The top plate of a microscope stage is pushed along y by a flat ironless motor, and needs a part that carries the motor's magnets and closes their flux behind them. Measured from the centre of the roof of a channel under the plate, the channel is 40 mm wide in x and 208 mm long in y, under a roof 5.5 mm thick that can be reached from above; 14 N48 magnets, 13 mm along y, 35 mm across and 5 mm thick, hang in a centred row at 14.25 mm pitch with alternating poles, 0.6 mm clear of a coil face 9.6 mm below the roof. The part moves with the plate, passes on up to 18 N of thrust either way along y, and works at 5 to 40 °C in an open track that is wiped with alcohol; 200 are needed a year.

Flux must turn from each magnet into its neighbours, so this is a mild steel plate. The room leaves 9.6 − 5 − 0.6 = 4 mm for it. Away from the ends of the row, half a magnet's flux, at an estimated 1 T, runs along the plate. Where two screw holes narrow it, that gives 1 × 6.5 × 35 / (4 × 30) = 1.9 T, just below the roughly 2 T at which steel saturates.

Neighbouring magnets of opposite polarity pull together, so 1 mm ribs between 13.25 mm seats keep the pitch. The ribs are only 0.5 mm high, because taller steel between the poles would short-circuit flux. At 206 × 36 mm the plate backs the whole row and leaves a 3.75 mm land at each end.

Magnets cover the lower face, so twelve M3 threads take screws from above, in two rows 22 mm apart. The blank is laser cut and ground flat for an even air gap. The seats are then milled straight across, and nickel plating keeps off rust.

The model, in CadQuery:

```python
"""Y yoke.

The origin is the middle of the magnet seats, 4 mm below the channel's roof.
+x here is the stage's +y, and +y here is its -x; z points up in both.
"""

import cadquery as cq

OUT = 300  # beyond every edge
POLE = 14.25
Y_POLES = 14
MAGNET, MAGNET_PLAY, RIB_H = (13, 35, 5), 0.25, 0.5
YOKE_T = 4
Y_YOKE = (206, 36)
Y_YOKE_SCREWS = [(34 * i - 78.5, v) for i in range(6) for v in (-11, 11)]
TOP_Z = 58

size = Y_YOKE
screws = Y_YOKE_SCREWS
poles = Y_POLES

magnet_slots = (
    cq.Workplane("XY")
    .rarray(POLE, 1, poles, 1)
    .rect(MAGNET[0] + MAGNET_PLAY, OUT)
    .extrude(-TOP_Z)
)

plate = (
    cq.Workplane("XY", origin=(0, 0, -RIB_H))
    .rect(*size)
    .extrude(YOKE_T + RIB_H)
    .edges("|Z")
    .fillet(2)
    .faces(">Z")
    .workplane(origin=(0, 0, 0))
    .pushPoints(screws)
    .hole(3)  # M3
    .cut(magnet_slots)
)

result = plate
```
